Two of these beams carry a transformer across the bottom of a wheeled cabinet. The datum is the middle of the beam's top face, with x along it.

Requirements:
- It ends against two upright sill walls, 704 mm apart, and stands on a floor sheet 40 mm below the datum.
- The transformer rests on rubber pads, 60 mm square, centred at x ±190. An M12 bolt goes down through each and ends 15 mm below the top face. It is tightened from above, with no way to reach a nut below.
- Each pad brings at most 1,100 N.
- The castors swivel under the sills at x ±400, and their wheels touch the floor up to 32 mm farther out. Gussets in the sills carry the beam's end moment on to them.
- It works indoors, in a coated cabinet.

Bending decides the section. Each 1,100 N acts up to 242 mm from where its wheel touches the floor, so the beam sees 266 N·m from one pad to the other.

I use 4 mm S235, laser cut and bent to a U, 80 wide and 40 high, with its back on top. At the bolt holes the section modulus is about 3,130 mm³, so the stress is 85 MPa against a yield of 235. That leaves a factor of 2.8 for jolts while the cabinet is rolled.

Between its bends the 80 mm back is flat for 64 mm, so the whole 60 mm pad is supported. The flanges reach down to the floor sheet and are welded there. Inside, 36 mm of height leaves ample room for a nut and the bolt's end.

The two holes are 14.8 mm. They centre the collars of M12 weld nuts, which hold themselves while the bolt is turned from above.

CAD program (FreeCAD, mm):

```python
"""Base channel."""

import FreeCAD as App
import Part
from FreeCAD import Vector

SHEET = 2
PLATE = 4
WELD_NUT_HOLE = 14.8
WIDTH = 900
SIDE_X = WIDTH / 2 - SHEET  # face that carries a side panel
SILL_W = 96
FLOOR_W = 2 * (SIDE_X - SILL_W)
BASE_W = 80
BASE_H = 40
FOOT_X = 190


def block(width, top, radius):
    """Block along x from the channel's open side up to top, its long top edges rounded."""
    box = Part.makeBox(FLOOR_W, width, top + BASE_H, Vector(-FLOOR_W / 2, -width / 2, -BASE_H))
    edges = [
        e for e in box.Edges
        if abs(e.CenterOfMass.z - top) < 1e-6 and abs(e.CenterOfMass.x) < 1e-6
    ]
    return box.makeFillet(radius, edges)


# the bends have a middle radius of 1.5 * PLATE
base = block(BASE_W, 0, 2 * PLATE).cut(block(BASE_W - 2 * PLATE, -PLATE, PLATE))
for x in (-FOOT_X, FOOT_X):
    base = base.cut(Part.makeCylinder(WELD_NUT_HOLE / 2, PLATE + 2, Vector(x, 0, -PLATE - 1)))

result = base
Part.show(result)
```
